A removable aluminium panel, 2 mm thick, closes an opening of 698 × 323 mm in a steel tube frame, and sits inside the opening with a 3 mm gap all round. It needs something to screw to: two fixing points on each of the four edges, all one piece design.

The panel's screws are M5 × 16 with washers whose seat is 1 mm thick. They stand 12 mm in from the edge of the opening. The panel's back must bear flat on your piece. The frame's faces round the opening are 32 mm deep, square to the panel and flat between corner radii of 4 mm. The panel's back lies 7.5 mm behind their front.

Expect a kick of 200 N at one fixing point, and the panel to come off for service many times. It is indoors. Quantity: 320 a year.

At 320 a year, the simplest piece that can be cut many to a sheet is right: a plain rectangle of 5 mm S235, 24 × 30, laser cut, tapped M5 and welded to the frame by its 30 mm edge.

The thread sits 12 mm from that edge, on the panel's screw line, and leaves 12 mm beyond it. Five millimetres of steel gives the M5 thread just over six turns, so no nut is needed behind it, and steel threads stand repeated removal.

A 200 N kick acts 12 mm from the weld: 200 × 12 = 2400 N mm. Over a section modulus of 30 × 5² / 6 = 125 mm³ that is 19 MPa.

The weld runs along the tab's back and ends only. In front, a fillet would fill the 3 mm gap and hold the panel off the tab. The bead along the back, 3 mm in the throat, carries the kick even by itself: 2400 / (30 × 3² / 6) = 53 MPa.

The tab is powder coated with the frame, with its thread masked.

The part in CadQuery (millimetres):

```python
"""Panel tab."""

import cadquery as cq

M5_D = 5
TAB_W, TAB_L, TAB_T = 30, 24, 5
KICK_SCREW_INSET = 12

result = (
    cq.Workplane("XY")
    .box(TAB_L, TAB_W, TAB_T, centered=(False, True, False))
    .cut(
        cq.Workplane("XY")
        .moveTo(KICK_SCREW_INSET, 0)
        .circle(M5_D / 2)
        .extrude(TAB_T)
    )
)
```
